- The four fingers of a small robot's right hand, which all close together against a thumb.
- Datum: the axis of a fixed 3 mm pin, 24 long, measured from its rear end. The palm's lug, 4 mm in radius, holds the pin from 6.5 to 14.0.
- Drive: the thumb's wheel, 20 teeth of module 1, from 19.8 to 25.5. Its axis is 15.3 mm toward the thumb's side and 12.9 above. Ratio 1:1.
- Swing: 36 degrees each way from half open.
- When closed, the thumb's padded bar, 7 mm across, lies 22 mm to the thumb's side and 16 below, from 4 to 25.5 along the pin.
- Adhesive silicone pads, 5 x 11 x 1 mm, one for each finger.
- Fingertips within 50 mm of the pin.
- Torque: up to 0.5 N m if the fingers are blocked.
- 40 hands a year.

Since all fingers move alike, they are one piece: four fingers 5.8 mm wide and 7 thick, joined at the knuckle and parted by 0.8 mm slots from 12 mm below the pin. Printing in PA12 gives slots, teeth and curved tips without a tool.

A sector of seven teeth is enough, as it spans 116 degrees at its pitch circle for a swing of 72. A gap of 8.1 mm takes the palm's lug with 0.3 mm on each side, and the 3.3 mm bore turns freely on the pin.

Grooves across the inner face, 18 and 32 mm down, mark the finger's joints and leave a flat for the 11 mm pad. Below the second one the tips curl inward by 20 degrees, to hold what the thumb's bar presses in. If one tip takes the full 0.5 N m, that is 11 N at 45 mm, or about 8 MPa at the upper groove. Each finger also has a 2 mm cross hole near the knuckle.

CAD program (build123d, mm):

```python
"""Right fingers, half open. The pin's axis runs along X at y = -10.8, z = -100.9, with its rear end at x = -14; the fingers point down, and the thumb's side is +Y."""

import math
from collections import namedtuple
from build123d import *

FOREARM = 146
LEAD_IN = 0.3
PINION_TEETH, HAND_TEETH, GEAR_X, HAND_BACKLASH = 12, 20, (5.8, 11.5), 0.3  # module 1
HAND_SERVO = (-4.5, -72)
KNUCKLE_ANGLE = -40
THUMB_AT = (HAND_SERVO[0], HAND_SERVO[1] - (PINION_TEETH + HAND_TEETH) / 2)
KNUCKLE_AT = (THUMB_AT[0] + HAND_TEETH * math.cos(math.radians(KNUCKLE_ANGLE)), THUMB_AT[1] + HAND_TEETH * math.sin(math.radians(KNUCKLE_ANGLE)))
HAND_BACK, FINGER_T, FINGER_GAP, KNUCKLE_R, KNUCKLE_LUG = -14, 7, 0.8, 4, (-7.5, 0)
FINGER_CREASES, FINGER_CURL, FINGER_HOLE, FINGER_HOLE_DROP = (18, 32), 20, 2, 9
FINGER_W = (GEAR_X[1] - HAND_BACK - 3 * FINGER_GAP) / 4
FINGER_XS = [HAND_BACK + FINGER_W / 2 + k * (FINGER_W + FINGER_GAP) for k in range(4)]
KNUCKLE_PIN = (3, 24)
X = Vector(1, 0, 0)
Y = Vector(0, 1, 0)
CUT = Mode.SUBTRACT
UP, DOWN = (Align.CENTER, Align.CENTER, Align.MIN), (Align.CENTER, Align.CENTER, Align.MAX)


def front(x):
    """The plane at x for a sketch in (y, z); it extrudes toward +X."""
    return Plane((x, 0, 0), x_dir=Y, z_dir=X)


def seat(at, way, across=None):
    """A place whose z axis points along way."""
    across = across or (Y if abs(Vector(way).X) > 0.999 else Y.cross(way) if abs(Vector(way).Y) < 0.999 else X)
    return Plane(at, x_dir=across, z_dir=way).location


def polar(r, degrees, centre=(0, 0)):
    return centre[0] + r * math.cos(math.radians(degrees)), centre[1] + r * math.sin(math.radians(degrees))


def left_of(way):
    return Vector(-way.Y, way.X)


Lobe = namedtuple("Lobe", "x y r")  # an arc about (x, y) in an outline; a negative r is hollow


def tangent(a, b):
    """The ends of the straight edge from a to b, each a corner or a lobe of an anticlockwise outline."""
    (p, ra), (q, rb) = ((Vector(v[0], v[1]), v.r if isinstance(v, Lobe) else 0) for v in (a, b))
    way = (q - p).normalized().rotate(Axis.Z, -math.degrees(math.asin((rb - ra) / (q - p).length)))
    return p - left_of(way) * ra, q - left_of(way) * rb


def outline(*items):
    """A face through corners (x, y), rounded corners (x, y, radius) and lobes, anticlockwise."""
    runs = [tangent(a, b) for a, b in zip(items, items[1:] + items[:1])]
    turns = []
    for item, (p, a), (b, q) in zip(items, runs[-1:] + runs, runs):
        into, away = (a - p).normalized(), (q - b).normalized()
        if not isinstance(item, Lobe) and len(item) > 2:
            back = item[2] * math.tan(math.radians(into.get_angle(away)) / 2)
            a, b = a - into * back, b + away * back
        turns.append((a, into, b))
    edges = []
    for (a, into, b), following in zip(turns, turns[1:] + turns[:1]):
        if (b - a).length > 1e-6:
            edges.append(Edge.make_tangent_arc(a, into, b))
        if (following[0] - b).length > 1e-6:
            edges.append(Edge.make_line(b, following[0]))
    face = Face(Wire(edges))
    return face if face.normal_at().Z > 0 else -face


def bore(place, d, depth, lead_in=LEAD_IN):
    """A hole down from place, with a lead-in at its mouth."""
    with Locations(place):
        Cylinder(d / 2, depth, align=DOWN, mode=CUT)
        if lead_in:
            Cone(d / 2, d / 2 + lead_in, lead_in, align=DOWN, mode=CUT)


def flank(teeth, radius, backlash):
    """Half the angle that an involute tooth of module 1 and 20 degrees takes at a radius."""
    involute = lambda a: math.tan(a) - a
    base = teeth / 2 * math.cos(math.radians(20))
    return (math.pi / 2 - backlash / 2) / teeth + involute(math.radians(20)) - involute(math.acos(min(1, base / radius)))


def spur(teeth, numbers, first, centre):
    """The corners of the teeth with these numbers; tooth 0 points at the angle first."""
    radii = [teeth / 2 + h for h in (-1.25, -0.4, 0, 0.45, 0.9)]
    steps = [(r, -1) for r in radii] + [(r, 1) for r in radii[::-1]]
    return [polar(r, first + k * 360 / teeth + hand * math.degrees(flank(teeth, r, HAND_BACKLASH)), centre) for k in numbers for r, hand in steps]


def make_left_fingers():
    """Four fingers on one knuckle, with the toothed sector that the thumb's wheel turns."""
    y, z = KNUCKLE_AT
    inner, outer = ([(y + k * FINGER_T / 2, z - drop) for drop in FINGER_CREASES] for k in (-1, 1))
    tip = polar((FOREARM + inner[1][1] - 2) / math.cos(math.radians(FINGER_CURL)), 270 - FINGER_CURL, inner[1])
    with BuildPart() as fingers:
        with BuildSketch(front(HAND_BACK)):
            add(outline(Lobe(y, z, KNUCKLE_R), *inner, (*tip, 2), (*polar(FINGER_T - 1, -FINGER_CURL, tip), 2.5), (*outer[1], 12), (*outer[0], 20)))
            with Locations(*[(u - 0.3, v) for u, v in inner]):
                Circle(1.2, mode=CUT)
        extrude(amount=GEAR_X[1] - HAND_BACK)
        with BuildSketch(front(GEAR_X[0])):
            Polygon(KNUCKLE_AT, *spur(HAND_TEETH, range(-3, 4), 180 + KNUCKLE_ANGLE, KNUCKLE_AT), align=None)
        extrude(amount=GEAR_X[1] - GEAR_X[0])
        with Locations(*[(x + (FINGER_W + FINGER_GAP) / 2, y, z - 12) for x in FINGER_XS[:3]]):
            Box(FINGER_GAP, 4 * FINGER_T, FOREARM, align=DOWN, mode=CUT)
        for x in FINGER_XS:
            bore(seat((x, y + KNUCKLE_R, z - FINGER_HOLE_DROP), Y), FINGER_HOLE, 2 * KNUCKLE_R, 0)
        with Locations((sum(KNUCKLE_LUG) / 2, y, z - KNUCKLE_R - 1.5)):
            Box(KNUCKLE_LUG[1] - KNUCKLE_LUG[0] + 0.6, 2 * FINGER_T, 3 * KNUCKLE_R, align=UP, mode=CUT)
        bore(seat((GEAR_X[1], y, z), X), KNUCKLE_PIN[0] + 0.3, GEAR_X[1] - HAND_BACK, 0)
    return fingers.part


piece = make_left_fingers()

with BuildPart() as part:
    mirror(piece, about=Plane.XZ)

result = part.part
```
